At the end of a helicopter's 25 mm boom, a housing must turn the drive through 90° to the tail rotor and keep its grease in; 20 a year. From the point where the shafts cross, the boom comes from the front behind a bearing carrier, which has an 18.96 mm spigot from 16.5 to 20.5 mm and a 25 mm collar from there to 22.5 mm, where the boom begins, and is screwed from below at 27.5 and 35 mm. The same two screws hold the tail pitch crank's bracket, which lies flat under the neck, 16 mm below the boom's axis. The two mitre gears are 17.3 mm across; the 6 mm tail shaft needs a 13 × 5 mm bearing from 9 to 14 mm on the right, a cover with a 24.96 mm pilot closes the left at 16 mm, and a fin goes on the right; tail thrust is 10 N, and the teeth push with about 45 N.

The forces are small, so weight at the end of a long boom matters more than strength. Acetal is light, stands grease and needs no coating. It is milled from a block, since 20 a year don't pay for a mould.

The body is a 32 mm cube with a neck reaching 44 mm forward. The neck holds the boom over 21.5 mm with a 3.5 mm wall, and its corners are cut off. Its bore steps from 25 to 19 mm at 20.5 mm. The carrier's collar stops on that step, so the depth of the bore sets the gear mesh without shims.

From the left, a 25 mm bore lets the tail shaft's gear in, and the 13 mm bearing seat lies behind it on the same axis. The right wall stays closed, 1.5 mm thick at its thinnest, and keeps the grease in. Four M2.5 threads on each side hold cover and fin.

CAD program (FreeCAD, mm):

```python
"""Tail gearbox. The origin lies where the two shafts meet."""

import FreeCAD as App
import Part
from FreeCAD import Vector

X, Y, Z = Vector(1, 0, 0), Vector(0, 1, 0), Vector(0, 0, 1)
SIDES = (1, -1)
PITCH = {2: 0.4, 2.5: 0.45, 3: 0.5, 4: 0.7, 5: 0.8, 6: 1, 8: 1.25}  # metric coarse threads
CLEAR = {2: 2.2, 2.5: 2.9, 3: 3.4, 4: 4.5, 5: 5.5}  # clearance holes
LEAD_IN = 0.3
MITRE_BACK = 16.5
CASE_BORE = 19
SPIGOT = 4
BOOM_D = 25
CARRIER_SCREWS = (11, 18.5)
BOX_HALF, BOX_NECK, BOX_SCREW, BOX_BORE = 16, 44, 11, 25  # tail gearbox
TAIL_SHAFT = (-14, 75)


def drilled(d, depth, point, inward):
    return Part.makeCylinder(d / 2, depth, point, inward)


def seat(d, depth, point, inward):
    """A bored seat with its lead-in."""
    lead = Part.makeCone(d / 2 + LEAD_IN, d / 2, LEAD_IN, point, inward)
    return lead.fuse(Part.makeCylinder(d / 2, depth - LEAD_IN, point + inward * LEAD_IN, inward))


def tapped(d, depth, point, inward):
    """A blind thread, with three pitches of core hole and the drill's point under it."""
    core, floor = (d - PITCH[d]) / 2, depth + 3 * PITCH[d]
    thread = Part.makeCylinder(d / 2, depth, point, inward)
    return thread.multiFuse([
        Part.makeCylinder(core, floor - depth, point + inward * depth, inward),
        Part.makeCone(core, 0, 0.6 * core, point + inward * floor, inward),
    ])


def mirrored(half):
    return half + [(-x, y) for x, y in half[::-1] if x]


BOX_CORNERS = [(s * BOX_SCREW, t * BOX_SCREW) for s in SIDES for t in SIDES]

box = Part.makeBox(2 * BOX_HALF, 2 * BOX_HALF, 2 * BOX_HALF, Vector(-BOX_HALF, -BOX_HALF, -BOX_HALF))
# the two edges along X on the side away from the neck
box = box.makeFillet(4, [e for e in box.Edges if e.CenterOfMass.y > 1 and abs(e.CenterOfMass.z) > 1])

outline = mirrored([(7, -BOX_HALF), (BOX_HALF, -7), (BOX_HALF, 7), (7, BOX_HALF)])
points = [Vector(x, 0, z) for x, z in outline]
neck = Part.Face(Part.makePolygon(points + points[:1])).extrude(Y * -BOX_NECK)
neck = neck.makeFillet(3, [e for e in neck.Edges if e.BoundBox.YLength > 1])
box = box.fuse(neck).removeSplitter()

mouth, side = Vector(0, -BOX_NECK, 0), Vector(BOX_HALF, 0, 0)
tools = [
    seat(BOOM_D, BOX_NECK - MITRE_BACK - SPIGOT, mouth, Y),
    drilled(CASE_BORE, BOX_NECK - 3, mouth, Y),
    seat(BOX_BORE, BOX_HALF + 9, side, X * -1),
    drilled(13, BOX_HALF - TAIL_SHAFT[0], side, X * -1),
    drilled(10, BOX_HALF - TAIL_SHAFT[0] + 0.5, side, X * -1),
]
tools += [tapped(2.5, 7, Vector(s * BOX_HALF, y, z), X * -s) for s in SIDES for y, z in BOX_CORNERS]
tools += [drilled(CLEAR[3], 5, Vector(0, -MITRE_BACK - z, -BOX_HALF), Z) for z in CARRIER_SCREWS]
for tool in tools:
    box = box.cut(tool)

result = box.removeSplitter()
Part.show(result)
```
